We need the housing that carries two charging contacts on the tail of an outdoor robot, 100 a year. It sits on a sheet-metal plate whose top leans 4 degrees in toward the robot; the contacts must stand upright. Measure x from the plate's middle and h up the plate from the hull's underside. Four 3.5 mm tapping screws come through the plate at x ±66, h 146 and 192, and the leads through a 22 mm hole at x 0, h 168.

The contacts are metal plates, 44 wide and 24 high, centred at x ±34, h 168, with their backs 44 mm out from the plate. Each has two M4 screws 26 apart, in metal sleeves 8 mm across and 3 mm long, with nuts and one ring terminal behind. The dock presses each with 30 N, at up to 55 V. Sensors 22 mm across sit at h 100 and must stay uncovered. Expect rain.

The housing must insulate, so it is plastic, and 100 a year doesn't pay for a mould. Printed PA12 also allows an outer face that leans 4 degrees against the mounting plane, which sets the contacts upright.

The walls are 3 mm, the same as the sleeves, which would be too thick at the sleeve holes. A printed wall can come out 0.3 mm over; the washer would then bear on nylon, which creeps, and the joint that carries the current would loosen. So after printing, the inside of the wall is spot-faced to 2.8 mm round each sleeve hole, 14 mm across for the 12 mm washers. The screws then clamp contact, sleeve and washer metal to metal. The four sleeve holes are 8.3 mm, at x ±21 and ±47. Rain can creep behind the contacts and through the 0.15 mm gap round each sleeve, and the box has no drain. Each contact is therefore bedded on an unbroken bead of neutral-cure silicone under its rim, clear of the sleeves' ends; it also takes up the 0.2 mm of play that the spot-facing leaves.

The box is 150 wide and open at the back, so nuts and terminals can be reached before it is mounted. Top and bottom drop 3 mm toward the front, which sets them level on the leaning plate, so the joint there needs sealant. The lower edge ends at h 131, which is 20 above the sensors. Four 14 mm bosses, 41 long, grow into the side walls. Their 2.8 mm holes, 14 deep, take the tapping screws.

CAD program (CadQuery, mm):

```python
"""Charging box."""

import math
import cadquery as cq

HULL_LEAN = 4
CHARGER_X, CHARGER_H, CHARGER_DEEP, CHARGER_T = 75, (134, 202), 44, 3
CHARGER_SCREWS = [(x, h) for x in (-66, 66) for h in (146, 192)]
CONTACT_X = 34
CONTACT_H = 168
CONTACT_SCREW = 13
CONTACT_SLEEVE_R = 4
CONTACT_SPOT_R, CONTACT_WALL = 7, 2.8  # spot face for the washer, cut after printing, and the wall it leaves: thinner than the sleeve is long


def lean(angle):
    return math.tan(math.radians(angle))


def inset(points, by):
    """A polygon with every side moved inward."""
    area = sum(a[0] * b[1] - b[0] * a[1] for a, b in zip(points, points[1:] + points[:1]))
    return [beside(a, p, b, math.copysign(1, area) * by) for a, p, b in zip(points[-1:] + points, points, points[1:] + points[:1])]


def beside(before, p, after, by):
    """Where the corner p goes when both of its sides move to their left."""
    a, b = (math.atan2(v[1] - u[1], v[0] - u[0]) for u, v in ((before, p), (p, after)))
    reach = by / (1 + math.cos(b - a))
    return p[0] - reach * (math.sin(a) + math.sin(b)), p[1] + reach * (math.cos(a) + math.cos(b))


CHARGER_FACE = cq.Plane(
    origin=(0, -CHARGER_DEEP, CONTACT_H),
    xDir=(1, 0, 0),
    normal=(0, -math.cos(math.radians(HULL_LEAN)), -math.sin(math.radians(HULL_LEAN))),
)  # upright, though the hull's end leans

h0, h1 = CHARGER_H
side = [(0, h0), (0, h1), *[(-CHARGER_DEEP - (h - CONTACT_H) * lean(HULL_LEAN), h) for h in (h1 - 3, h0 - 3)]]
room = [(1, p[1]) if p[0] > -10 else p for p in inset(side, CHARGER_T)]

box = (
    cq.Workplane("YZ").polyline(side).close().extrude(CHARGER_X, both=True)
    .faces("<Y").edges("|X").fillet(4)
)
cavity = (
    cq.Workplane("YZ").polyline(room).close().extrude(CHARGER_X - CHARGER_T, both=True)
    .faces("<Y").edges("|X").fillet(4 - CHARGER_T)
)
posts = cq.Workplane("XZ").pushPoints(CHARGER_SCREWS).circle(7).extrude(CHARGER_DEEP - 3)
screws = cq.Workplane("XZ").pushPoints(CHARGER_SCREWS).circle(1.4).extrude(14)
box = box.cut(cavity).union(posts).cut(screws)

sleeves = [(x + u, 0) for x in (-CONTACT_X, CONTACT_X) for u in (-CONTACT_SCREW, CONTACT_SCREW)]
holes = (
    cq.Workplane(CHARGER_FACE).pushPoints(sleeves)
    .circle(CONTACT_SLEEVE_R + 0.15).extrude(-(CHARGER_T + 1))  # silicone under the contact's rim keeps the rain out
)
spots = (
    cq.Workplane(CHARGER_FACE).workplane(offset=-CONTACT_WALL).pushPoints(sleeves)
    .circle(CONTACT_SPOT_R).extrude(-1)
)

result = box.cut(holes).cut(spots)
```
